Rear half of the casing round eight small pumps. Seam y = 0, x from the middle, z from the lower edge; mm.
- Front half: posts at x ±40.1, z 4.1 and 65.7; the upper two have 3.5 spigots, 1 high. Screws 2.2, heads 4.2.
- Pump block: end fins x ±37.2 to ±42, y ±1.3, z 12 to 36.1. Its row of barrels leaves through the bottom, 73.4 × 10.4 there. Picking up tips pushes it up with 60 N, shared with the front half.
- Neck: 17.6 × 12.4, through the top, gripping it between shoulders at z 70.8 and 72.5.
- Piston carrier: x ±34.5, y to 7.9, z 5 to 69; its guide rib is x ±1, y to 9.4. The outer pistons' heads, 3.8 across at x ±31.5, rise to z 68.9.
- Tip release: stem y ±6.2, z 55 to 59, leaves at −x and moves 6 down. Spring 3.8 outside, foot x −40.2, z 41.
- Fingers squeeze the release against this casing, 40 N.
- Ethanol wiping. 3,000 a year.

Two halves that meet on the pumps' middle plane need no slides, so this is a two-plate ABS moulding with 1.8 mm walls. Openings on the seam have edges that lean 3° for core and cavity to shut on.

The pump block's fins push up against a rib at each end. Each of the four ribs in the casing takes 15 N, about 7.5 mm from its wall. A plain 1.8 mm rib would be highly stressed, so a 1.2 mm buttress stands on it and brings the stress down to about 10 MPa. A thin crush rib under each fin takes up the play.

The back bulges to 11.5 mm in the middle, where two rails 2.2 mm apart guide the carrier's rib. One upper screw boss has a round seat for its spigot, the other a slot pointing at it, which allows for shrinkage. Half of a fixed tab stands out at z 33 to 37 for the fingers.

The model, in build123d:

```python
"""Rear cover."""

from math import atan2, degrees, radians, tan
from build123d import *

CHANNELS, PITCH = 8, 9
CHANNEL_X = [(i - (CHANNELS - 1) / 2) * PITCH for i in range(CHANNELS)]
WALL, RIB, CRUSH_RIB, EDGE_R, PLAY = 1.8, 1.2, 0.6, 1.5, 0.2
DRAFT, OUTER_DRAFT = 0.5, 1
SHUT_OFF = 3  # degrees, on the edges of openings in a seam, where core and cavity shut on each other
BOSS_D = 5.4
SCREW_HOLE = 2.8
SCREW_SEAT = 6.7
SPIGOT_D, SPIGOT_H, REGISTER_D, REGISTER_SLOT = 3.5, 1, 3.55, 4.05
COVER_X = 44.2
COVER_Y = 10
COVER_H = 72.6
COVER_EDGE_H = 69.6
COVER_FLOOR = COVER_Y - WALL
SPINE_X, SPINE_Y = 10.4, 11.5
COVER_SCREWS = [(x, z) for z in (65.7, 4.1) for x in (-40.1, 40.1)]  # the first two register the halves
NECK = (17.6, 9.2)
WAIST_Y = 12.4
NECK_END = 69.2
BLOCK_D = 11
BLOCK_TOP = 36.1
FIN_X, FIN_Y, FIN_END = 42, 1.3, 12
TAB_Y = 6.5
TAB_Z = (55, 59)
EJECT = 6
WEB_X = 36
TAB_STEM, EJECT_SPRING_X, EJECT_SEAT = 6.2, -40.2, 41
EJECTOR_SPRING = (0.4, 3.8, 11, 17.5, TAB_Z[0] - EJECT_SEAT)
CUT, KEEP = Mode.SUBTRACT, Mode.INTERSECT
ON_BASE = (Align.CENTER, Align.CENTER, Align.MIN)


def outline(*corners, plane=Plane.XZ):
    """A sketch through corners (u, v) or (u, v, radius)."""
    with BuildSketch(plane) as sketch:
        with BuildLine():
            Polyline([c[:2] for c in corners], close=True)
        make_face()
        for u, v, radius in (c for c in corners if len(c) == 3):
            fillet(sketch.vertices().sort_by_distance((u, v))[0], radius)
    return sketch.sketch


def mirrored(corners):
    return [*corners, *[(-u, *rest) for u, *rest in reversed(corners)]]


def drafted(sketch, start, *ends, axis=Axis.Y, angle=DRAFT, blend=0, mode=Mode.ADD):
    """Extrudes a sketch along the axis from start to each end, narrowing by the draft; blend rounds the far edges."""
    for face in sketch.faces():
        solids = []
        for end in ends:
            root = Plane(axis.direction * start, z_dir=axis.direction * (end - start))
            solid = Solid.extrude(face.translate(root.origin), axis.direction * (end - start))
            if angle:
                solid = solid.draft(solid.faces().sort_by(axis)[1:-1], root, angle)
            if blend:
                solid = solid.fillet(blend, solid.faces().sort_by(Axis(root.origin, root.z_dir))[-1].edges())
            solids.append(solid)
        add(Part() + solids, mode=mode)


def block(x0, x1, z0, z1, *ys, **how):
    """A drafted rib or pocket along y."""
    drafted(outline((x0, z0), (x1, z0), (x1, z1), (x0, z1)), *ys, **how)


def boss(x, z, d, *ys, **how):
    """A drafted post or hole along y."""
    with BuildSketch(Plane.XZ) as sketch, Locations((x, z)):
        Circle(d / 2)
    drafted(sketch.sketch, *ys, **how)


def oblong(x0, x1, width, z0, z1, mode=Mode.ADD):
    """An upright prism with round ends."""
    with BuildSketch(Plane.XY.offset(z0)) as sketch, Locations(((x0 + x1) / 2, 0)):
        SlotOverall(x1 - x0, width)
    extrude(sketch.sketch, z1 - z0, mode=mode)


def counterbores(places, side):
    for x, z in places if side > 0 else ():
        boss(x, z, 4.5, COVER_Y, SCREW_SEAT, mode=CUT)


def screw_bosses(places, side, floor):
    """Two of a front half's pilot bosses have spigots; the rear half takes one in a round seat, the other in a slot that points at it."""
    seat, slot = places[:2]
    for x, z in places:
        boss(x, z, BOSS_D, side * floor, 0)
        if side < 0:
            if (x, z) in (seat, slot):
                boss(x, z, SPIGOT_D, 0, SPIGOT_H, blend=0.3)
            boss(x, z, 1.75, SPIGOT_H, -floor, mode=CUT)
        else:
            boss(x, z, 6.2, floor, SCREW_SEAT - 1.4)
            boss(x, z, SCREW_HOLE, 0, floor, mode=CUT)
    if side > 0:
        with BuildSketch(Plane.XZ) as registers:
            with Locations(seat):
                Circle(REGISTER_D / 2)
            with Locations(slot):
                SlotOverall(REGISTER_SLOT, REGISTER_D, rotation=degrees(atan2(seat[1] - slot[1], seat[0] - slot[0])))
        drafted(registers.sketch, 0, SPIGOT_H + PLAY, mode=CUT)
    counterbores(places, side)


def cover_body(side, inset):
    """Half the module's outer form, or with an inset the room inside it."""
    edge = [(COVER_X - inset, inset, 1.8 + inset / 4), (COVER_X - inset, COVER_EDGE_H - inset, 4 - inset), (SPINE_X + 2, COVER_H - inset)]
    profile = outline(*mirrored(edge))
    foot = COVER_Y - inset - 0.5
    with BuildPart() as spine:
        with BuildSketch():
            with BuildLine():
                crown = ThreePointArc((-SPINE_X, side * foot), (0, side * (SPINE_Y - inset)), (SPINE_X, side * foot))
                Polyline(crown @ 0, (-SPINE_X, 0), (SPINE_X, 0), crown @ 1)
            make_face()
        extrude(amount=COVER_H, dir=(0, 0, 1))
        drafted(profile, 0, side * (SPINE_Y + 1), angle=OUTER_DRAFT, mode=KEEP)
    with BuildPart() as body:
        drafted(profile, 0, side * (COVER_Y - inset), angle=OUTER_DRAFT, blend=0.6 if inset else EDGE_R)
        if not inset:  # a crease on each side of the spine
            crease = [(SPINE_X, side * foot), (SPINE_X + 0.8, side * (foot + 1))]
            extrude(outline(*mirrored(crease), plane=Plane.XY), COVER_H, dir=(0, 0, 1), mode=CUT)
        add(spine.part)
    return body.part


def cover_blank(side):
    """Half the module as a solid, with the fixed tab; side -1 is the front."""
    with BuildPart() as half:
        add(cover_body(side, 0))
        drafted(outline((RIB - COVER_X, 37.1), (-53.6, 35, 0.8), (-53.6, 33, 0.8), (RIB - COVER_X, 33)), 0, side * TAB_Y, blend=0.5)
        counterbores(COVER_SCREWS, side)
    return half.part


def cover_openings(side):
    """The openings in the module's seam for neck, block and ejector; each stands out past the wall and widens toward the parting."""
    neck, waist, row = NECK[0] / 2 + 0.17, WAIST_Y / 2 + 0.05, CHANNEL_X[-1] + BLOCK_D / 2 - PLAY
    with BuildPart() as openings:
        edge = [(neck, 0), (neck - waist * tan(radians(SHUT_OFF)), side * waist, 4)]
        drafted(outline(*mirrored(edge), plane=Plane.XY), NECK_END, COVER_H + 1, axis=Axis.Z, angle=0)
        oblong(-row, row, BLOCK_D - 2 * PLAY, -1, WALL + 1)
        block(-COVER_X - 1, RIB + 1 - COVER_X, TAB_Z[0] - EJECT + 0.06, TAB_Z[1] + PLAY, side * (TAB_STEM + PLAY), 0, angle=-SHUT_OFF)
        if side < 0:  # guides the ejector's web
            block(-WEB_X - PLAY / 2, WEB_X + PLAY / 2, -1, 3, -COVER_FLOOR, 0, angle=-SHUT_OFF)
        block(-COVER_X - 1, COVER_X, -1, COVER_H + 1, 0, side * COVER_Y, angle=SHUT_OFF, mode=KEEP)
    return openings.part


def cover(side):
    """What both covers share."""
    floor, near, far = side * COVER_FLOOR, CHANNEL_X[-1] + BLOCK_D / 2 + PLAY, COVER_X - RIB
    with BuildPart() as half:
        add(cover_blank(side))
        add(cover_body(side, WALL), mode=CUT)
        # Buttressed ribs round the block's fins, a crush rib for their play, room for the outer pistons' heads, and the ejector spring's pocket
        for end in (1, -1):
            block(end * near, end * far, FIN_END - WALL, FIN_END - PLAY, floor, 0)
            block(end * (FIN_X - 2), end * (FIN_X - 2 + CRUSH_RIB), FIN_END - 1, FIN_END + 0.1, floor, 0)
            block(end * near, end * far, BLOCK_TOP - 0.07, BLOCK_TOP + WALL, floor, 0)
            block(end * near, end * (near + RIB), BLOCK_TOP + 1, EJECT_SEAT + 1.5, floor, 0)
            block(end * CHANNEL_X[-2], end * (CHANNEL_X[-1] + 2.5), NECK_END - 2, NECK_END, 0, side * 2.5, mode=CUT)
            for z in (FIN_END + 3, BLOCK_TOP - 4):
                block(end * near, end * far, z, z + RIB, floor, side * (FIN_Y + 0.1 - (BLOCK_TOP - z) * tan(radians(DRAFT))))
        block(-near, -far, EJECT_SEAT - RIB, EJECT_SEAT + 1.5, floor, 0)
        block(-near, -far, EJECT_SEAT + 5.3, EJECT_SEAT + 5.3 + RIB, floor, 0)
        with Locations((EJECT_SPRING_X, 0, EJECT_SEAT)):
            Cylinder(EJECTOR_SPRING[1] / 2 + 0.15, 7, align=ON_BASE, mode=CUT)
        screw_bosses(COVER_SCREWS, side, COVER_FLOOR)
        add(cover_openings(side), mode=CUT)
    return half.part


with BuildPart() as part:
    add(cover(1))
    for end in (1, -1):  # rails that keep the piston carrier level
        block(end * 1.1, end * (1.1 + RIB), RIB, COVER_H - RIB, SPINE_Y - WALL, COVER_FLOOR - 0.1)

result = part.part
```
